Two of these discs, side by side, drive each plastic link track of a small robot. The links have a pitch of 9.2 mm and hinge on round knuckles 3.2 mm in diameter; between knuckles, each disc's teeth enter windows 2.8 mm wide across the track. The motor turns at 350 rpm free, and the robot should then run at about 1 m/s. The disc sits on a driver 11.5 mm in diameter with one flat, 10.5 mm across, which must fix its angle. Five M3 screws on an 11 mm radius join it to standoffs, one of them in line with the flat. A stalled motor gives 0.35 N m. Dry indoor use, 2,000 discs a year.

Eighteen teeth lay down 18 × 9.2 = 166 mm a turn, or 0.97 m/s at 350 rpm. The pitch radius is 4.6 / sin 10° = 26.5 mm.

The profile is flat, so it is laser-cut from 1.9 mm 5052, which leaves 0.9 mm of play in the 2.8 mm windows. Tumbling smooths the teeth that rub on plastic, and anodising follows.

Each tooth tapers from 6 mm at the root to 2.8 mm at the tip, before rounding, so it enters between two knuckles without catching. The knuckles' inner sides settle near the root, at a radius of 24.9 mm.

The bore follows the driver's round and flat with 0.1 mm of play. A single flat admits one position, and a tooth stands in line with it, so two discs match. At stall the flat's edge carries at most 350 / 3.2 = 110 N.

Five windows lighten the disc. They leave spokes in line with the screws and a rim 4.3 mm deep under the teeth.

CAD program (FreeCAD, mm):

```python
"""Sprocket disc."""

import math
import FreeCAD as App
import Part
from FreeCAD import Vector

SHEET = 1.9  # the stock gauge for 2 mm
M3_CLOSE = 3.2
TEETH = 18
TOOTH_ROOT, TOOTH_TIP = (24.7, 3), (27.6, 1.4)  # height over the axis, half width
TOOTH_ROOT_R, TOOTH_TIP_R = 1.5, 0.8
SPROCKET_SPOKES, SPROCKET_BOLT_R = 5, 11
SPROCKET_WINDOW = (13.8, 14.2, 20.5, 56, 2)  # inner radius at its ends and middle, outer radius, span, corner
COUPLING_D = 11.5
KEY_FLAT = 4.75
DISC_PLAY = 0.1


def polar(r, angle, about=Vector(0, 0, 0)):
    return about + Vector(r * math.cos(math.radians(angle)), r * math.sin(math.radians(angle)), 0)


def around(count, start=0):
    return [start + 360 * k / count for k in range(count)]


def outline(corners):
    """A face inside straight sides; each corner is a point and the radius it is rounded to."""
    points = [point for point, _ in corners]
    ends = []
    for k, (at, radius) in enumerate(corners):
        back, on = (points[k - 1] - at).normalize(), (points[(k + 1) % len(points)] - at).normalize()
        half = back.getAngle(on) / 2
        run = radius / math.tan(half)
        crown = at + (back + on).normalize() * (radius / math.sin(half) - radius)
        ends.append((at + back * run, crown, at + on * run))
    edges = []
    for (start, crown, end), (following, _, _) in zip(ends, ends[1:] + ends[:1]):
        edges.append(Part.Arc(start, crown, end).toShape())
        edges.append(Part.LineSegment(end, following).toShape())
    return Part.Face(Part.Wire(edges))


def spoke_window(inner_end, inner_middle, outer, span, corner):
    inside = Part.Arc(polar(inner_end, -span / 2), Vector(inner_middle, 0, 0), polar(inner_end, span / 2))
    outside = Part.Arc(polar(outer, -span / 2), polar(outer, 0), polar(outer, span / 2))
    wire = Part.Wire([
        inside.toShape(),
        Part.LineSegment(polar(inner_end, span / 2), polar(outer, span / 2)).toShape(),
        outside.toShape(),
        Part.LineSegment(polar(outer, -span / 2), polar(inner_end, -span / 2)).toShape(),
    ])
    window = Part.Face(wire).extrude(Vector(0, 0, SHEET))
    upright = [e for e in window.Edges if e.BoundBox.ZLength > SHEET / 2]
    return window.makeFillet(corner, upright)


def keyed_bore():
    """A disc's bore, with the coupling's flat on +x, in line with a tooth and a screw."""
    bore = Part.makeCylinder(COUPLING_D / 2 + DISC_PLAY, SHEET)
    flat = Part.makeBox(COUPLING_D, COUPLING_D, SHEET, Vector(KEY_FLAT + DISC_PLAY, -COUPLING_D / 2, 0))
    return bore.cut(flat)


def sprocket_blank():
    tooth = [(*TOOTH_ROOT, -1, TOOTH_ROOT_R), (*TOOTH_TIP, -1, TOOTH_TIP_R), (*TOOTH_TIP, 1, TOOTH_TIP_R), (*TOOTH_ROOT, 1, TOOTH_ROOT_R)]
    face = outline([(polar(way * half, a + 90, polar(height, a)), r) for a in around(TEETH) for height, half, way, r in tooth])
    blank = face.extrude(Vector(0, 0, SHEET))
    openings = [keyed_bore()]
    for a in around(SPROCKET_SPOKES):
        openings.append(Part.makeCylinder(M3_CLOSE / 2, SHEET, polar(SPROCKET_BOLT_R, a)))
    window = spoke_window(*SPROCKET_WINDOW)
    for a in around(SPROCKET_SPOKES, 180 / SPROCKET_SPOKES):
        openings.append(window.rotated(Vector(0, 0, 0), Vector(0, 0, 1), a))
    return blank.cut(openings)


result = sprocket_blank()
Part.show(result)
```
